The load beam of a tilting sheet lifter swings on two pins at the feet of its hanging frame. This piece carries one pin in one foot. The pivot axis is the datum.

- The foot is a 40 mm square hollow post with 3 mm walls. The axis crosses it centrally, 25 mm above the post's open end.
- The pin is 20 mm in diameter. It turns in two plain bushes, each 23 mm outside and 20 mm long, pressed into this piece.
- The beam's two lugs stand 46 mm apart, one each side of the post, and must not rub.
- Radial load up to 21 kN, while turning slowly through 115 degrees.
- The two pivots of a frame, 580 mm apart, must share one line.
- Indoors, 12 a year.

The post's walls alone would give the pin 2 x 3 mm of width: 21 kN on 20 x 6 mm is 175 MPa, far too much for a plain bearing. A solid boss through both walls lets the bushes work over their full 40 mm, at 26 MPa.

I saw it from 30 mm bright bar, S235 because it is welded in. That leaves 3.5 mm round the 23 mm bore and fits inside the post. At 44 mm long it stands 2 mm proud of each wall, which gives the weld a corner, and leaves 1 mm to each lug. The bushes sit 0.5 mm below the ends, with 3 mm between them.

The bore goes right through, with a 0.5 mm chamfer at each end to start the bushes. It is drilled and reamed after welding, both bosses in one line, because the weld's heat would pull a finished bore out of line.

CAD program (build123d, mm):

```python
"""Pivot boss. The pivot axis is z, and one end of the boss lies on z = 0."""

import math
from collections import namedtuple
from build123d import *

PIVOT_DROP = 75  # the tilt axis lies so far below the post's origin
MAST_TUBE = 40
WALL = 3
POST_X = 290
MID_POST_X = 115
LUG_T = 12
LIFT_BAR_D = 30
LIFT_LUG_R = 26
COLLAR_D, COLLAR_T = 42.4, 14  # the sling's legs pull their eyes against these
CROSS_PIN_D = 5
SLING_X = 168
SLING_W = 38
EAR_TUBE = 25
EAR_OUT = 100
TRAY_TUBE_L = 220
TANK_CAP_T, TANK_PORT = 8, -65  # the port lies in the cap's lower front corner
SHELF_T = 10
BOSS_D, BOSS_L = 30, 44
PIN_D = 20
LUG_HOLE = PIN_D + 0.25  # drilled before welding, with play for the weld's pull
PIN_BUSH_OD = 23
SLIP = 0.2  # play of a round piece in a cut or drilled hole
CYL_LUG_T = 10
CRANK_PIN_Y = 10
CRANK_PIN_Z = 96
CRANK_T = 15
BEAM = 90
BEAM_WALL = 4
STOP_X = 900
SCREW_PAD_T = 10
SCREW_PAD_HOLE = 8
ARM = 45
ARM_SLOT = 21
WING_CLAMP_X = 805
TOMMY_X = (545, 860)
CLAMP_BOSS_H = 17
TOMMY_L = 100
TOMMY_HEAD_D = 20
TOMMY_HEAD_H = 24
TOMMY_BAR_D = 10
HANDLE_X = 300
HANDLE_D = 22
SOCKET_D, SOCKET_BORE, SOCKET_L, KNOB_Y = 40, 23, 80, -105
PIPE_Y = -67
PIPE_Z = 38
BRANCH_X = 637
BRANCH_Z = 70
PIPE_TAP_L = 11.5
BLOCK_W, BLOCK_D, BLOCK_H, BLOCK_FOOT, BLOCK_BOLT_Z = 30, 30, 81, 9, 19
STAY_X = 546
STAY_T = 12
CLIP_BORE = 16.6
CLIP_LINER = 2
CLIP_T = 1
CLIP_SCREW_X = 18
MANIFOLD, MANIFOLD_H, MANIFOLD_L, GAUGE_X, AIRWAY = 25, 25, 170, 50, 8.5
END_MANIFOLD_W = 40
END_MANIFOLD_L = 100
END_MANIFOLD_H = 30
END_BORE_X, END_BORE_Z, END_GAUGE_Y, END_BOLT_X = -7, 13, 26, 10
BAR_BOLT_Z = (470, 495)
TONGUE_W = 43
BAR_T = 12
BAR_FOOT = 225
GUIDE_PLATE_T = 8
GUIDE_BOLT_Z = (284, 324)
GUIDE_H = 70
SLEEVE_D = 36
SLEEVE_FOOT = 212
SLEEVE_TOP = 307
POCKET_H = 52
SPIGOT_L = 15
BUSH_OD = 18
WING_T = 8
STOP_KNOB_X = 37
FORK_D = 35
FORK_TOP = 117
FORK_SLOT = 14.2
FORK_SLOT_TOP = 93
SWIVEL_Z = 68
BALL_BORE = 10
BALL_OD = 22
PAD_LUG_T = 8
PAD_BOLT_X = 64
PLATE_Z = 12
PAD_SEAT_Z = 36
BOSS_TOP = 27
PORT_Y = 60
RING_T = 4
RING_PCD = 150
RING_COUNT = 8
LAND_H = 3.2
VALVE_BLOCK_L = 110
VALVE_BLOCK_H = 35
VALVE_BORE_Y = -7
VALVE_BORE_Z = 22
VALVE_BOLT_X = 17
VALVE_BOLT_Y = 15
BOX_BOSS_H = 8
PANEL_T = 4
EARTH_AT = (-126, -24)
RAIL_Y = (-63, 40)
RAIL_SCREW_X = 128
POST_OUT = POST_X + MAST_TUBE / 2
EAR_TOP_L = EAR_OUT - EAR_TUBE / 2
LOWER_Z = -(BEAM + ARM) / 2
UPPER_Z = LOWER_Z + ARM + ARM_SLOT
BLOCK_BACK = BEAM / 2 + SCREW_PAD_T
CLIP_R, ARM_TOP = CLIP_BORE / 2 + CLIP_LINER + CLIP_T, UPPER_Z + ARM / 2
STAY_REACH, STAY_H = BRANCH_X - STAY_X, BRANCH_Z - CLIP_R - ARM_TOP
SLEEVE_L = SLEEVE_TOP - SLEEVE_FOOT
LAND_Z = PLATE_Z - LAND_H
COLLAR_X, LIFT_PIN_X = SLING_X - (SLING_W + COLLAR_T) / 2, POST_OUT - LUG_T / 2
X, Y, Z = Vector(1, 0, 0), Vector(0, 1, 0), Vector(0, 0, 1)
UP = (Align.CENTER, Align.CENTER, Align.MIN)


def on(point, way=Z, across=None):
    """A place at point, with its z along way."""
    way = Vector(way).normalized()
    return Location(Plane(origin=point, x_dir=across or (Y if abs(way.X) > 0.9 else X), z_dir=way))


THREADS = {  # major diameter, pitch, tap drill; G is ISO 228, and Rp of ISO 7-1 has the same sizes
    "M4": (4, 0.7, 3.3), "M5": (5, 0.8, 4.2), "M6": (6, 1, 5), "M8": (8, 1.25, 6.8), "M10": (10, 1.5, 8.5), "M12": (12, 1.75, 10.2), "M16": (16, 2, 14),
    "G1/8": (9.728, 0.907, 8.8), "G1/4": (13.157, 1.337, 11.8), "G3/8": (16.662, 1.337, 15.25)}
CLEAR = {"M4": 4.5, "M5": 5.5, "M6": 6.6, "M8": 9, "M10": 11, "M12": 13, "M16": 16.2}
VENT = 4  # lets the air out of a tube that is welded shut
Drilled = namedtuple("Drilled", "at along d depth thread thread_depth ream sink", defaults=(None, 0, False, 0))


def tapped(at, along, size, depth):
    """A blind thread, with two pitches of drilled hole under it."""
    return Drilled(at, along, THREADS[size][2], round(depth + 2 * THREADS[size][1], 1), size, depth)


def tapped_through(at, along, size, wall):
    return tapped(at, along, size, round(wall + 2.5 * THREADS[size][1], 1))


def vent(at, along):
    return Drilled(at, along, VENT, 2 * WALL)


def pinned(width, z):
    """A hole along x for a cross pin."""
    return Drilled((-width / 2, 0, z), X, CROSS_PIN_D, width + 2)


def drill(holes):
    """Cuts the holes, each with its drill point, from the part that is being built."""
    for hole in holes:
        with Locations(on(hole.at, hole.along)):
            Cylinder(hole.d / 2, hole.depth, align=UP, mode=Mode.SUBTRACT)
            with Locations((0, 0, hole.depth)):
                Cone(hole.d / 2, 0, hole.d / 2 / math.tan(math.radians(59)), align=UP, mode=Mode.SUBTRACT)
            if hole.thread:
                Cylinder(THREADS[hole.thread][0] / 2, hole.thread_depth, align=UP, mode=Mode.SUBTRACT)
            if hole.sink:
                Cone(hole.sink / 2, 0, hole.sink / 2, align=UP, mode=Mode.SUBTRACT)


SIDES = (-1, 1)
RING_SCREWS = [Vector(RING_PCD / 2, 0, 0).rotate(Axis.Z, 360 / RING_COUNT * k) for k in range(RING_COUNT)]
BORE_Y = PIPE_Y + BLOCK_BACK
HOLES = {
    "Post": [Drilled((-MAST_TUBE / 2, 0, -PIVOT_DROP), X, BOSS_D + SLIP, MAST_TUBE + 2)],
    "Top rail": [vent((0, MAST_TUBE / 2, 0), -Y)],
    "Bottom rail": [vent(((MID_POST_X + POST_X) / 2, 0, -MAST_TUBE / 2), Z)],
    "Mid post": [vent((0, MAST_TUBE / 2, MAST_TUBE), -Y)],
    "Box rail": [vent((0, MAST_TUBE / 2, 0), -Y)],
    "Box boss": [tapped_through((0, 0, BOX_BOSS_H), -Z, "M6", BOX_BOSS_H)],
    "Lifting lug": [pinned(2 * LIFT_LUG_R, LUG_T / 2)],
    "Lifting bar": [pinned(LIFT_BAR_D, s * x) for s in SIDES for x in (COLLAR_X, LIFT_PIN_X)],
    "Sling collar": [pinned(COLLAR_D, COLLAR_T / 2)],
    "Ear top": [vent((EAR_TOP_L / 2, 0, -EAR_TUBE / 2), Z)],
    "Tray tube": [vent((0, TRAY_TUBE_L / 2, -MAST_TUBE / 2), Z)],
    "Tank port cap": [tapped_through((TANK_PORT, TANK_PORT, TANK_CAP_T), -Z, "G1/4", TANK_CAP_T)],
    "Valve shelf": [tapped_through((s * VALVE_BOLT_X, VALVE_BOLT_Y, SHELF_T), -Z, "M6", SHELF_T) for s in SIDES],
    "Pivot boss": [Drilled((0, 0, 0), Z, PIN_BUSH_OD, BOSS_L + 3, ream=True, sink=PIN_BUSH_OD + 1), Drilled((0, 0, BOSS_L), -Z, PIN_BUSH_OD - 1, 2, sink=PIN_BUSH_OD + 1)],
    "Cylinder lug": [Drilled((0, 0, CYL_LUG_T), -Z, LUG_HOLE, CYL_LUG_T + 3)],
    "Pivot lug": [Drilled((0, 0, LUG_T), -Z, LUG_HOLE, LUG_T + 3)],
    "Crank plate": [Drilled((CRANK_PIN_Y, CRANK_PIN_Z, CRANK_T), -Z, PIN_BUSH_OD, CRANK_T + 3, ream=True)],
    "Beam": [hole for s in SIDES for hole in (
        *(Drilled((s * x, 0, BEAM / 2), -Z, CLEAR["M12"], 2 * BEAM_WALL) for x in (WING_CLAMP_X, *TOMMY_X)), Drilled((s * STOP_X, 0, -BEAM / 2), Z, CLEAR["M12"], 2 * BEAM_WALL))],
    "Screw pad": [tapped_through((s * SCREW_PAD_HOLE, 0, SCREW_PAD_T), -Z, "M6", SCREW_PAD_T) for s in SIDES],
    "Arm tube": [vent((0, ARM, -ARM / 2), Z)],
    "Clamp boss": [tapped_through((0, 0, CLAMP_BOSS_H), -Z, "M12", CLAMP_BOSS_H)],
    "Tommy screw": [Drilled((-TOMMY_HEAD_D / 2, 0, TOMMY_L - TOMMY_HEAD_H / 2), X, TOMMY_BAR_D + SLIP, TOMMY_HEAD_D + 2)],
    "Handle socket": [Drilled((0, 0, SOCKET_L), -Z, SOCKET_BORE, SOCKET_L + 2), tapped_through((SOCKET_D / 2, 0, -KNOB_Y - BEAM / 2), -X, "M8", (SOCKET_D - SOCKET_BORE) / 2 + 1)],
    "Handle rung": [vent((0, 0, -HANDLE_D / 2), Z), *(Drilled((s * HANDLE_X, -HANDLE_D / 2, 0), Y, HANDLE_D, HANDLE_D + 2) for s in SIDES)],  # the ends are coped to the loop
    "Pipe block": [
        Drilled((0, BORE_Y, BLOCK_FOOT + BLOCK_H), -Z, 8, BLOCK_FOOT + BLOCK_H - PIPE_Z), tapped((0, BORE_Y, BLOCK_FOOT + BLOCK_H), -Z, "G1/4", 9),
        Drilled((-BLOCK_W / 2, BORE_Y, PIPE_Z), X, THREADS["G3/8"][2], BLOCK_W + 2), *(tapped((s * BLOCK_W / 2, BORE_Y, PIPE_Z), -s * X, "G3/8", PIPE_TAP_L) for s in SIDES),
        Drilled((0, 0, BRANCH_Z), -Y, THREADS["G3/8"][2], BLOCK_D + 2), tapped((0, 0, BRANCH_Z), -Y, "G3/8", PIPE_TAP_L), tapped((0, -BLOCK_D, BRANCH_Z), Y, "G3/8", PIPE_TAP_L),
        *(Drilled((s * SCREW_PAD_HOLE, -BLOCK_D, BLOCK_BOLT_Z), Y, CLEAR["M6"], BLOCK_D + 2) for s in SIDES)],
    "Branch manifold": [
        *(Drilled((s * MANIFOLD_L / 2, 0, 0), -s * X, AIRWAY, MANIFOLD_L / 2) for s in SIDES), *(tapped((s * MANIFOLD_L / 2, 0, 0), -s * X, "G1/4", 9.5) for s in SIDES),
        tapped((0, -MANIFOLD / 2, 0), Y, "G3/8", PIPE_TAP_L), *(tapped((s * GAUGE_X, 0, MANIFOLD_H / 2), -Z, "G1/8", 13.5) for s in SIDES)],
    "End manifold": [
        *(Drilled((END_BORE_X, s * END_MANIFOLD_L / 2, END_BORE_Z), -s * Y, AIRWAY, END_MANIFOLD_L / 2) for s in SIDES),
        *(tapped((END_BORE_X, s * END_MANIFOLD_L / 2, END_BORE_Z), -s * Y, "G1/4", 9.5) for s in SIDES), tapped((-END_MANIFOLD_W / 2, 0, END_BORE_Z), X, "G1/4", 9.5),
        *(tapped((END_BORE_X, s * END_GAUGE_Y, END_MANIFOLD_H), -Z, "G1/8", 14) for s in SIDES),
        *(Drilled((END_BOLT_X, s * SCREW_PAD_HOLE, END_MANIFOLD_H), -Z, CLEAR["M6"], END_MANIFOLD_H + 2) for s in SIDES)],
    "Valve manifold": [
        *(Drilled((s * VALVE_BLOCK_L / 2, VALVE_BORE_Y, VALVE_BORE_Z - 2), -s * X, 10, VALVE_BLOCK_L / 2) for s in SIDES),
        *(tapped((s * VALVE_BLOCK_L / 2, VALVE_BORE_Y, VALVE_BORE_Z - 2), -s * X, "G3/8", PIPE_TAP_L) for s in SIDES),
        tapped((0, VALVE_BORE_Y, VALVE_BLOCK_H), -Z, "G1/4", 9.5),
        *(Drilled((s * VALVE_BOLT_X, VALVE_BOLT_Y, VALVE_BLOCK_H), -Z, CLEAR["M6"], VALVE_BLOCK_H + 2) for s in SIDES)],
    "Pipe stay": [tapped((STAY_REACH - CLIP_SCREW_X, STAY_H, STAY_T / 2), -Y, "M6", 12)],
    "Tongue": [tapped((TONGUE_W, 0, 0), -X, "M10", 23)],
    "Hanger bar": [*(tapped_through((0, -BAR_T / 2, z), Y, "M8", BAR_T) for z in BAR_BOLT_Z), *(Drilled((0, -BAR_T / 2, z), Y, CLEAR["M8"], BAR_T + 2) for z in GUIDE_BOLT_Z)],
    "Guide plate": [tapped_through((0, z - BAR_FOOT, GUIDE_PLATE_T), -Z, "M8", GUIDE_PLATE_T) for z in GUIDE_BOLT_Z],
    "Guide tube": [Drilled((0, 0, GUIDE_H / 2), -Z, SLEEVE_D + SLIP, GUIDE_H + 2)],
    "Guide sleeve": [Drilled((0, 0, -SPIGOT_L), Z, BUSH_OD, SPIGOT_L + SLEEVE_L - POCKET_H + 3, ream=True, sink=BUSH_OD + 1)],
    "Wing plate": [tapped_through((s * STOP_KNOB_X, 0, WING_T), -Z, "M8", WING_T) for s in SIDES],
    "Fork": [
        tapped_through((0, 0, FORK_TOP), -Z, "M16", FORK_TOP - FORK_SLOT_TOP), Drilled((0, FORK_D / 2, SWIVEL_Z), -Y, BALL_BORE, FORK_D / 2 - 2, ream=True),
        tapped_through((0, -FORK_D / 2, SWIVEL_Z), Y, "M8", (FORK_D - FORK_SLOT) / 2)],
    "Pad lug": [Drilled((0, 0, PAD_LUG_T), -Z, BALL_OD, PAD_LUG_T + 3, ream=True)],
    "Pad plate": [
        *(tapped(p + LAND_Z * Z, Z, "M5", 7.5) for p in RING_SCREWS), *(tapped((s * PAD_BOLT_X, 0, PAD_SEAT_Z), -Z, "M8", 16) for s in SIDES),
        tapped_through((0, PORT_Y, BOSS_TOP), -Z, "G1/4", BOSS_TOP - LAND_Z)],
    "Clamp ring": [Drilled(p, Z, CLEAR["M5"], RING_T + 2, sink=11.2) for p in RING_SCREWS],
    "Mounting plate": [*(tapped_through((s * RAIL_SCREW_X, y, PANEL_T), -Z, "M4", PANEL_T) for s in SIDES for y in RAIL_Y), tapped_through((*EARTH_AT, PANEL_T), -Z, "M4", PANEL_T)],
}

with BuildPart() as boss:
    Cylinder(BOSS_D / 2, BOSS_L, align=UP)
    drill(HOLES["Pivot boss"])

result = boss.part
```
